Each aileron servo of a drone lies flat in the wing and must come out from below. This piece holds the servo and its cover. Datum: centre of the cover opening on the skin's outside, x along the span, y aft, z up into the wing.

- The lower skin is 1 mm thick, with an opening of 61 x 51 mm.
- Cover: 60 x 50 x 0.9 mm, flush with the skin, with screw holes spaced 50 x 41 mm.
- Servo case: x from -21 to 14, y ±15, z from 4.4 to 14.4.
- Its two lugs are 8 mm wide and 2 mm thick, reach y = ±21.5, and have their tops at z = 10.4. Their holes are at y = ±18.5.
- Load: 1.0 N m about x and 62 N along y. The pushrod pulls at x = 21.5, which adds 1.3 N m about z.
- The upper skin leaves 18 mm of height.
- 240 a year, in a sun-heated wing.

Since the servo leaves from below, its lugs must be screwed upward against something. Two bridges stand over the opening fore and aft, with their roofs at z = 10.4, exactly where the lugs end.

The peak torque becomes 1.0 / 0.037 = 27 N up at one lug and down at the other. The pushrod's offset adds 62 x 21.5 / 37 = 36 N sideways at each lug, in opposite directions. With half of the 62 N along y, each screw takes 48 N across, or 5 N/mm² on the 2.2 x 4.5 mm that it has in its roof, which is little. Each roof is 5 mm thick, which also gives the tapping screws their length. The bridges' side walls are 2 mm and their end walls 3 mm.

The base is a 69 x 59 mm plate, 2.5 mm thick, bonded inside the skin round the opening. It is open by 54 x 32 mm for the case and its lead. Four 6 mm bosses take the cover's screws.

Bridges, bosses and thin walls in one small piece suit resin printing, in a tough grade that bears the heat.

The part in CadQuery (millimetres):

```python
"""Servo frame."""

import cadquery as cq

PILOT = 1.8
SKIN = 1
SERVO_COVER = (60, 50)
SERVO_SCREWS = (50, 41)
SERVO = (35, 30, 10)
SERVO_SHAFT = (7.5, 9.4)
SERVO_LUGS = 37

FRAME_FOOT = SKIN + 0.12  # a bay's frame over the outside of the skin
LUG_TOP = SERVO_SHAFT[1] + 1
SERVO_OPENING = (SERVO_COVER[0] - 6, SERVO[1] + 2)


def servo_frame_holes():
    opening = cq.Workplane("XY").rect(*SERVO_OPENING).extrude(5)
    lugs = cq.Workplane("XY").rect(10, SERVO_LUGS + 7).extrude(LUG_TOP)
    cover_pilots = cq.Workplane("XY").rarray(*SERVO_SCREWS, 2, 2).circle(PILOT / 2).extrude(7.5)
    lug_pilots = cq.Workplane("XY").rarray(1, SERVO_LUGS, 1, 2).circle(PILOT / 2).extrude(LUG_TOP + 5.5)
    return [opening, lugs, cover_pilots, lug_pilots]


def make_servo_frame():
    """The servo's lugs are screwed up under two bridges"""
    frame = (
        cq.Workplane("XY", origin=(0, 0, FRAME_FOOT))
        .rect(SERVO_COVER[0] + 9, SERVO_COVER[1] + 9)
        .extrude(2.5)
        .edges("|Z")
        .fillet(8)
    )
    posts = (
        cq.Workplane("XY", origin=(0, 0, FRAME_FOOT))
        .rarray(*SERVO_SCREWS, 2, 2)
        .circle(3)
        .extrude(7 - FRAME_FOOT)
    )
    inner, outer = SERVO_OPENING[1] / 2 - 0.5, 25
    bridges = (
        cq.Workplane("XY", origin=(0, 0, 2))
        .rarray(1, inner + outer, 1, 2)
        .rect(14, outer - inner)
        .extrude(LUG_TOP + 5 - 2)
    )
    frame = frame.union(posts).union(bridges)
    for hole in servo_frame_holes():
        frame = frame.cut(hole)
    return frame


result = make_servo_frame()
```
